The rod joins a gripper's piston to its two levers. Take heights from its lower end, which sits on a ring on the piston. A 9.94 mm spigot, 4 mm long and carrying an O-ring, enters that end, and an M5 screw reaches 12.8 mm into it. A bumper 3 mm high with a 13 mm bore surrounds the first 3 mm. The rod slides 7.7 mm upward in a 14 mm anodised bore, through a seal that lies between 13.2 and 15.8 mm when the rod is down. At 26.45 mm a 4 mm pin, 12 mm long, carries both levers. They fill up to 4 mm of its width, and they dip up to 6.9 mm below the pin's centre. Nothing may stand higher than 32 mm. The load is 344 N up and 237 N down, 3 cycles a second; 10,000 a year.

Aluminium 6061-T6 is strong enough: the pin bears on about 3.7 mm at each side, and 172/(4 × 3.7) is 12 MPa. The rod is turned with sealing diameter, socket and thread in one chucking, then slotted, drilled for the pin, and anodised for wear.

The sliding diameter is 13.92 mm. A 13 mm neck at the lower end holds the bumper under a shoulder. The 10 mm socket has a tapered mouth, so the O-ring enters without being cut.

The fork is 4.6 mm wide, which gives the levers 0.6 mm in all. It is 12 mm deep, so its floor lies 7.5 mm below the pin, clear of the levers, and 3 mm above the seal, which therefore never meets the slot in use. The pin is a press fit of 0.02 mm. The nose ends 4.5 mm above the pin's centre and is tapered to enter the seal at assembly. The slot's edges would cut the seal on the way through, so a filler closes the fork until it is past. The pin hole passes the seal too, and a sharp mouth at either end would cut it, so both mouths have a 0.6 mm chamfer, which stops short of the pin's end.

CAD program (build123d, mm):

```python
"""Rod."""

from math import radians, tan
from build123d import *

PITCH = {2: 0.4, 3: 0.5, 4: 0.7, 5: 0.8, 6: 1.0}  # ISO metric coarse
RUN_OUT = 2.5  # pitches drilled beyond a blind thread
MOUTH = 0.2  # chamfer at a thread's mouth
LEAD_IN = 0.3
DRILL_POINT = 140
SEAL_RAMP, SEAL_RAMP_L = 0.25, 0.7  # lead-in that a seal passes
ROD_BORE = 14
STROKE = 7.7
RECESS_H = 2
CLIP_T = 1.2
COVER_H = 7
PISTON_H = 6
MAGNET_H = 4
WASHER_T, WASHER_SQUEEZE = 1.5, 0.3
HUB_H = MAGNET_H + WASHER_T - WASHER_SQUEEZE
RETAINER_H = 3.5
SPIGOT_BORE = 10
SPIGOT_ROOM = 4.3
PISTON_M = 5
BUMPER_H = 3
PIVOT_Z = 55.2
COVER_Z = RECESS_H + CLIP_T
PISTON_Z = COVER_Z + COVER_H
RETAINER_Z = PISTON_Z + PISTON_H + HUB_H
ROD_Z = RETAINER_Z + RETAINER_H
CROSS_PIN_Z = PIVOT_Z - STROKE / 2
ROD_D, ROD_NECK_D, ROD_THREAD = ROD_BORE - 0.08, 13, 10
CROSS_PIN_D = 4
PRESS = 0.02
ROD_PIN_AT = CROSS_PIN_Z - ROD_Z
FORK_W, FORK_DEPTH, FORK_NOSE = 4.6, 12, 4.5
ROD_L = ROD_PIN_AT + FORK_NOSE
UNDER = (Align.CENTER, Align.CENTER, Align.MAX)


def point_length(d):
    return d / 2 / tan(radians(DRILL_POINT / 2))


def drilled_holes(points, outward, d, depth, mouth=0, point=True):
    """Holes in the part being built, with a chamfered mouth and the drill's point."""
    with Locations(*[Plane(p, z_dir=outward).location for p in points]):
        Cylinder(d / 2, depth, align=UNDER, mode=Mode.SUBTRACT)
        if mouth:
            Cone(d / 2, d / 2 + mouth, mouth, align=UNDER, mode=Mode.SUBTRACT)
        if point:
            with Locations((0, 0, -depth)):
                Cone(0, d / 2, point_length(d), align=UNDER, mode=Mode.SUBTRACT)


def tapped_holes(points, outward, size, depth, blind=True):
    """Threads at their major diameter, with the tap drill's run-out below."""
    drilled_holes(points, outward, size, depth, MOUTH, point=False)
    if blind:
        drilled_holes(points, outward, size - PITCH[size], depth + RUN_OUT * PITCH[size])


def turned_section(profile):
    """Half section of a turned shape from its (diameter, height) corners."""
    with BuildSketch(Plane.XZ) as section:
        Polygon((0, profile[0][1]), *[(d / 2, z) for d, z in profile], (0, profile[-1][1]), align=None)
    return section.sketch


ROD_PROFILE = [
    (ROD_NECK_D - 2 * MOUTH, 0), (ROD_NECK_D, MOUTH), (ROD_NECK_D, BUMPER_H), (ROD_D, BUMPER_H),
    (ROD_D, ROD_L - 2 * SEAL_RAMP_L), (ROD_D - 4 * SEAL_RAMP, ROD_L),
]
ROD_SOCKET_PROFILE = [(SPIGOT_BORE + 2 * SEAL_RAMP, 0), (SPIGOT_BORE, SEAL_RAMP_L), (SPIGOT_BORE, SPIGOT_ROOM)]

with BuildPart() as rod:
    revolve(turned_section(ROD_PROFILE), Axis.Z)
    revolve(turned_section(ROD_SOCKET_PROFILE), Axis.Z, mode=Mode.SUBTRACT)
    tapped_holes([(0, 0, SPIGOT_ROOM)], (0, 0, -1), PISTON_M, ROD_THREAD)
    # Fork and cross pin hole
    with Locations((0, 0, ROD_L)):
        Box(ROD_BORE, FORK_W, FORK_DEPTH, align=UNDER, mode=Mode.SUBTRACT)
    with BuildSketch(Plane.YZ):
        with Locations((0, ROD_L)):
            RegularPolygon(FORK_W / 2 + LEAD_IN, 4)
    extrude(amount=ROD_BORE / 2, both=True, mode=Mode.SUBTRACT)
    for j in (1, -1):  # both mouths pass the seal
        drilled_holes([(0, j * ROD_BORE / 2, ROD_PIN_AT)], (0, j, 0), CROSS_PIN_D - PRESS, ROD_BORE / 2, 2 * LEAD_IN, point=False)

result = rod.part
```
